- Joins a drone's propeller to its steel rotor shaft, so that the propeller can be changed with one screw.
- Datum: rotor axis, heights from the top face of the bronze bush below; mm.
- Shaft: 1.96 diameter, plain, up to height 4.6; then 1.5 diameter from 5.0 to its end at 9.6. It needs 0.1 of float over the bush.
- Propeller: hub foot at 6.6; bore 3.62 with two flats 3.22 apart, closed at 14.6 by a wall 1 thick. A 1.4 thread-forming screw, 5 long, comes down through that wall.
- The pod's collar surrounds it up to 7.1, with a bore of 6.6.
- Torque up to 6.7 mN·m, lift 0.45 N, and knocks on the blades.
- Both propeller hands must fit.
- 800,000 a year, moulded without side cores.

Knocks on the blades are the hard case, so steel should carry them. The bore follows the shaft's step and lets the 1.5 mm end run 3.2 mm up inside the spigot, past the shoulder where a plastic spigot would snap. Both bores are 0.06 mm under the shaft and press on.

The barrel is 4.4 mm across, well clear of the collar. Its foot stops 0.1 mm above the bush. The spigot is 3.5 mm across with flats 3.1 mm apart, which turn the propeller and leave 0.06 mm a side. It has no hand, so it takes either propeller.

The spigot's end meets the closed end of the hub, and the screw clamps against it with about 4 mm of thread.

Acetal is tough, holds a press fit and can rub on the bush. The mould parts at the shoulder, the widest place.

The part in CadQuery (millimetres):

```python
"""Adapter. Every z is a height above the floor that the craft stands on; the bush's top face, from which the brief counts, lies at z = 31.2."""

import math
import cadquery as cq

DRAFT = 1.0
CORE_DRAFT = 0.6
PILOT_D = 1.1
TUBE_Z = 31.0
HUB_D = 4.4
BUSH_PROUD = 0.2
SHAFT_D = 1.96
SHAFT_Z = 12.4
SHAFT_L = 28.4
PILOT_END_D, PILOT_END_L = 1.5, 4.6  # the top runs on into the adapter's spigot and takes knocks on the propeller
PRESS = 0.06
FLOAT = 0.1
BARREL_Z = 37.6
SPIGOT_D = 3.5
SPIGOT_FLATS = 3.1
SPIGOT_Z = 45.8


def turned(profile):
    """The profile (radius, z), revolved about a vertical axis."""
    return cq.Workplane("XZ").polyline(profile).close().revolve(360, (0, 0, 0), (0, 1, 0))


def pilot(z0, z1, d=PILOT_D):
    """Hole for a thread-forming screw, with a lead-in at z0."""
    way = math.copysign(1, z1 - z0)
    return turned([(0, z0), (d / 2 + 0.15, z0), (d / 2, z0 + 0.3 * way), (d / 2, z1), (0, z1)])


def flatted(z0, z1):
    """The adapter's spigot with its two driving flats."""
    base = cq.Workplane("XY", origin=(0, 0, z0))
    flats = base.rect(2 * SPIGOT_D, SPIGOT_FLATS).extrude(z1 - z0, taper=CORE_DRAFT)
    return base.circle(SPIGOT_D / 2).extrude(z1 - z0, taper=CORE_DRAFT).intersect(flats)


foot, bore, narrow = TUBE_Z + BUSH_PROUD + FLOAT, (SHAFT_D - PRESS) / 2, (PILOT_END_D - PRESS) / 2
end, neck = SHAFT_Z + SHAFT_L, SHAFT_Z + SHAFT_L - PILOT_END_L

adapter = (
    cq.Workplane(cq.Plane(origin=(0, 0, BARREL_Z), xDir=(1, 0, 0), normal=(0, 0, -1)))
    .circle(HUB_D / 2)
    .extrude(BARREL_Z - foot, taper=DRAFT)
    .union(flatted(BARREL_Z, SPIGOT_Z))
    .cut(turned([(SPIGOT_D / 2 - 0.35, SPIGOT_Z), (SPIGOT_D / 2 + 0.15, SPIGOT_Z - 0.9), (SPIGOT_D / 2 + 0.15, SPIGOT_Z)]))
    .cut(turned([(0, foot), (bore + 0.2, foot), (bore, foot + 0.3), (bore, neck - 0.2), (narrow, neck + 0.2), (narrow, end), (0, end)]))
    .cut(pilot(SPIGOT_Z, end))
)

result = adapter
```
